This is the fixed core of a drone's outrunner motor: it holds the stator outside and the shaft's bearings inside.

Heights run up from the mount's face, which has a 22 mm hole in the middle. The stator has a 50 mm bore and lies from 4 to 34 mm; its coils hang down to 1.5 mm, from radius 31.5 outward. Two 6902 bearings (28 mm outside, 7 wide) lie at 2 to 9 and 27 to 34 mm. Between them an 18 mm spacer turns, and below them a 19 mm retainer. Over the bearings the rotor turns from height 35.5 mm up. Four M4 screws come up through the mount on a 40 mm circle, at 45° to the arm, and enter 8 mm.

The lift, 285 N at peak, pushes the lower bearing's outer ring upward. The stator reacts with 12 N m. It runs warm, in rain. Yearly need: 240.

Bearings and stator must share one axis, so I turn the base from 6061 bar; aluminium also leads the stator's heat down to the mount.

The outside is 49.94 mm for the bonded stator, which sits on a 56 mm flange, 4 mm thick. The flange ends 3.5 mm inside the coils. The bond has 4,700 mm², and 12 N m makes 480 N at its radius: 0.1 MPa.

Both bearing seats are 27.98 mm, a light press. Between them the bore narrows to 25 mm. The lower shoulder, at 9 mm, takes the lift directly, and the spacer turns with 3.5 mm of room.

The ring between bearings and stator is thicker than it need be. Eight 7 mm wells, drilled 30 mm deep from below on a 19.5 mm radius, take out 25 g and leave about 2 mm of wall on either side. They stand in pairs between the four M4 threads, which are 10 mm deep. Peak torque puts only 150 N on each screw.

The part in build123d (millimetres):

```python
"""Motor base."""

import math
from build123d import *

TAP_DRILL = {3: 2.5, 4: 3.3, 5: 4.2}
BASE_D, BASE_H, BASE_BOLTS, BASE_TAP = 56, 34, 40, 10
WELL_R, WELL_D, WELL_DEPTH, WELL_SPREAD = 19.5, 7, 30, 15  # lighten the base, two between each pair of screws
BEARING_D = 28
BEARING_W = 7
BEARING_Z = (2, 27)
BEARING_SEAT = BEARING_D - 0.02
STATOR_BORE = 50
STACK_Z = 4
BASE = ([(BASE_D, 0, 0.4), (BASE_D, STACK_Z, 0.4), (STATOR_BORE - 0.06, STACK_Z), (STATOR_BORE - 0.06, BASE_H, 0.6)],
        [(BEARING_SEAT, 0, 0.4), (BEARING_SEAT, BEARING_Z[0] + BEARING_W), (25, BEARING_Z[0] + BEARING_W), (25, BEARING_Z[1]), (BEARING_SEAT, BEARING_Z[1]), (BEARING_SEAT, BASE_H, 0.4)])
UP = (Align.CENTER, Align.CENTER, Align.MIN)
CUT = Mode.SUBTRACT


def polar(radius, angle):
    return radius * math.cos(math.radians(angle)), radius * math.sin(math.radians(angle))


def ring_of(radius, count, start=0):
    return [polar(radius, start + 360 * k / count) for k in range(count)]


def outline(rows, plane=Plane.XY):
    """A polygon through rows of (a, b, corner radius)."""
    with BuildSketch(plane) as sketch:
        Polygon(*[row[:2] for row in rows], align=None)
        for a, b, radius in (row for row in rows if any(row[2:])):
            fillet(sketch.vertices().sort_by_distance((a, b, 0))[0], radius)
    return sketch.sketch


def half_section(piece):
    """Outside and bore of a turned outline as points of (radius, place), with the chamfers cut."""
    outside, bore = piece
    bore = bore or [(0, outside[0][1]), (0, outside[-1][1])]
    loop = [(row[0] / 2, *row[1:]) for row in outside + bore[::-1]]
    sides = [], []
    for k, (r, z, *size) in enumerate(loop):
        here = Vector(r, z)
        beside = [Vector(*loop[(k + way) % len(loop)][:2]) for way in (-1, 1)]
        points = [here + (p - here).normalized() * size[0] for p in beside] if size else [here]
        sides[k >= len(outside)].extend((p.X, p.Y) for p in points)
    return sides[0], sides[1][::-1]


def turned(piece, axis=Axis.Z):
    """The half section of a turned outline, as a sketch to revolve about that axis."""
    outside, bore = half_section(piece)
    return outline([p if axis == Axis.Z else p[::-1] for p in outside + bore[::-1]], Plane.XZ)


WELLS = [spot for way in (-1, 1) for spot in ring_of(WELL_R, 4, way * WELL_SPREAD)]

with BuildPart() as base:
    revolve(turned(BASE), axis=Axis.Z)
    with Locations(*WELLS):
        Cylinder(WELL_D / 2, WELL_DEPTH, align=UP, mode=CUT)
    with PolarLocations(BASE_BOLTS / 2, 4, 45):
        Cylinder(2, BASE_TAP, align=UP, mode=CUT)
        Cylinder(TAP_DRILL[4] / 2, BASE_TAP + 2.5, align=UP, mode=CUT)

result = base.part
```
